- Joins one pivot of an exoskeleton's hip column to the next. The pivots are short rotary actuators, stacked with axes 65 mm apart.
- Datum: centre of the plate's underside; x along the pivot axes, y backwards.
- Below: an actuator block, 53 by 70 mm, its top 21 mm above its axis. M5 threads at x ±19.5, y ±21.5; 8 mm dowels at x ±19.5, y 0.
- Above: two lever feet, 10 by 62 mm, at x ±33, with screw holes for M5 at y ±26 and a 6 mm dowel hole at y 0. They stand 35 mm below the upper axis. Between them sits a stop on two M5 screws, at x ±7.5 and 10 mm before or behind the axis.
- The upper block, 70 by 42 mm with 6 mm corners, tilts up to 25.5 degrees over the plate.
- At the inner edge, x −39: a toothed sector on M4 screws at y ±32 and 5 mm dowels at y ±39.5, all 4.5 mm up.
- Load: 340 N·m sideways, 215 N·m fore and aft.
- 18 a year, for left and right hips.

The axes leave 65 − 35 − 21 = 9 mm for the plate, so strength has to come from the alloy. The sideways moment puts 340 / 0.066 = 5.2 kN on each lever, 13.5 mm outside the block's screws: 70 N·m. Through that row of holes and countersinks about 680 mm³ of section remains, which gives 103 MPa. 7075-T6 carries it easily.

The screws into the lower block are countersunk because the upper block's corner tilts to within 3 mm of the plate, right over them. Lever and stop screws go into threads in the plate, and the dowel seats are reamed to take the shear.

The plate is 78 by 74 mm. Two ears widen the inner edge to 89 mm for the sector's dowels. Two 23 by 13 mm windows lighten the middle. All holes are symmetrical front to rear, so one plate serves both hips. It is milled from plate, the edge is tapped last, and it is tumbled, anodised and painted.

The model, in FreeCAD:

```python
"""Hip stage plate."""

import FreeCAD as App
import Part
from FreeCAD import Vector
from math import sin, tan

STAGE_PITCH = 65
CLEAR = {3: 3.4, 4: 4.5, 5: 5.5, 6: 6.6, 8: 9}
SUNK_HEAD = {4: (8.96, 2.48, 2.5), 5: (11.2, 3.1, 3), 6: (13.44, 3.72, 4)}
TAPPED = {3: 8, 4: 12, 5: 12, 6: 15, 8: 16}  # depth of blind holes
COVER_PIN = 8
LEVER_PIN = 6
SECTOR_PIN = 5
PIN_SEAT = 9
PIN_FIT = 0.02
LONG = 50
NARROW = 25
BLOCK_HEIGHT = 42
COVER = 14
TAIL = 7
MOUNT_Y = 21.5
LEVER = 10
LEVER_GAP = 1.5
LEVER_DROP = 35
LEVER_SCREW_Y = 26
ROLL_LEVER = 14
STAGE_PLATE = STAGE_PITCH - LEVER_DROP - BLOCK_HEIGHT / 2
PLATE_DEPTH, PLATE_EAR = 74, 14
STOP_SCREWS = [(-7.5, -10), (7.5, -10)]
SECTOR = 6
SECTOR_SCREW_Y = 32
SECTOR_PIN_Y = 39.5
SECTOR_EAR = 44.5


def both_ends(half):
    """A whole outline from the half that lies at positive v."""
    return [*half, *[(u, -v, *rest) for u, v, *rest in reversed(half)]]


def outline(corners):
    """A face through the corners, rounded where a corner has a radius."""
    points = [Vector(c[0], c[1], 0) for c in corners]
    turns = []
    for k, (corner, point) in enumerate(zip(corners, points)):
        back = (points[k - 1] - point).normalize()
        on = (points[(k + 1) % len(points)] - point).normalize()
        radius, half = corner[2] if len(corner) > 2 else 0, back.getAngle(on) / 2
        crown = point + (back + on).normalize() * (radius / sin(half) - radius) if radius else None
        turns.append((point + back * (radius / tan(half)), crown, point + on * (radius / tan(half))))
    edges = []
    for k, (start, crown, end) in enumerate(turns):
        edges.append(Part.LineSegment(turns[k - 1][2], start).toShape())
        if crown is not None:
            edges.append(Part.Arc(start, crown, end).toShape())
    return Part.Face(Part.Wire(edges))


def oblong(width, height, radius):
    u, v = width / 2, height / 2
    return outline([(-u, -v, radius), (u, -v, radius), (u, v, radius), (-u, v, radius)])


def holes(axis, start, end, diameter, at):
    """Cylinders from start to end on an axis. Their places are y and z on "x", x and y on "z"."""
    low, length = min(start, end), abs(end - start)
    if axis == "x":
        return [Part.makeCylinder(diameter / 2, length, Vector(low, u, v), Vector(1, 0, 0)) for u, v in at]
    return [Part.makeCylinder(diameter / 2, length, Vector(u, v, low)) for u, v in at]


def sink(face, top, bore, at):
    """A 90 degree countersink, from diameter top on the face down to the bore."""
    return [Part.makeCone(top / 2, bore / 2, (top - bore) / 2, Vector(u, v, face), Vector(0, 0, -1)) for u, v in at]


def sunk_holes(face, back, size, at):
    return holes("z", face, back, CLEAR[size], at) + sink(face, SUNK_HEAD[size][0], CLEAR[size], at)


def mount_screws(liner):
    """Where an actuator is screwed to the link above it: (along its axis, across)."""
    return [(s * (liner + COVER) / 2, y) for s in (-1, 1) for y in (-MOUNT_Y, MOUNT_Y)]


def lever_width(liner):
    return ROLL_LEVER if liner == LONG else LEVER


def lever_x(liner):
    return liner / 2 + COVER + LEVER_GAP + lever_width(liner) / 2


def lever_screws(liner):
    """Where an actuator's levers are screwed to the link below it: (along its axis, across)."""
    return [(s * lever_x(liner), y) for s in (-1, 1) for y in (-LEVER_SCREW_Y, LEVER_SCREW_Y)]


def plate_edge(liner):
    return lever_x(liner) + LEVER / 2 + TAIL - SECTOR


def cover_pins(liner):
    return [(s * (liner + COVER) / 2, 0) for s in (-1, 1)]


def lever_pins(liner):
    return [(s * lever_x(liner), 0) for s in (-1, 1)]


def stop_screws():
    """Before and behind the axis, so that a link serves either leg."""
    return both_ends(STOP_SCREWS)


def pin_seats(axis, face, depth, pin, at):
    """Reamed holes that dowels are pressed into."""
    return holes(axis, face, face + depth, pin - PIN_FIT, at)


def sector_holes(liner):
    """Threads and dowel seats for a fixed sector, in the inner edge of a plate whose underside is z = 0."""
    edge = -plate_edge(liner)
    screws = holes("x", edge, edge + TAPPED[4], 4, [(s * SECTOR_SCREW_Y, STAGE_PLATE / 2) for s in (-1, 1)])
    pins = pin_seats("x", edge, PIN_SEAT, SECTOR_PIN, [(s * SECTOR_PIN_Y, STAGE_PLATE / 2) for s in (-1, 1)])
    return screws + pins


def eared_plate(liner):
    """The plan of a plate that carries a fixed sector."""
    edge, side = plate_edge(liner), PLATE_DEPTH / 2
    return outline(both_ends([(-edge, SECTOR_EAR), (PLATE_EAR - edge, SECTOR_EAR), (PLATE_EAR + 12 - edge, side, 10.5), (edge, side, 8)]))


def lever_holes(liner, top, depth):
    """Threads and dowel seats for an actuator's levers and its stop, downwards from the face top."""
    screws = holes("z", top, top - depth, 5, lever_screws(liner) + stop_screws())
    return screws + pin_seats("z", top, -min(depth, STAGE_PLATE), LEVER_PIN, lever_pins(liner))


liner = NARROW

plate = eared_plate(liner).extrude(Vector(0, 0, STAGE_PLATE))
slot = oblong(liner - 2, 13, 6).extrude(Vector(0, 0, STAGE_PLATE))
plate = plate.cut([slot.translated(Vector(0, s * 24, 0)) for s in (-1, 1)])
plate = plate.cut(sunk_holes(STAGE_PLATE, 0, 5, mount_screws(liner)))
plate = plate.cut(pin_seats("z", 0, STAGE_PLATE, COVER_PIN, cover_pins(liner)))
plate = plate.cut(lever_holes(liner, STAGE_PLATE, STAGE_PLATE))
plate = plate.cut(sector_holes(liner))

result = plate
Part.show(result)
```
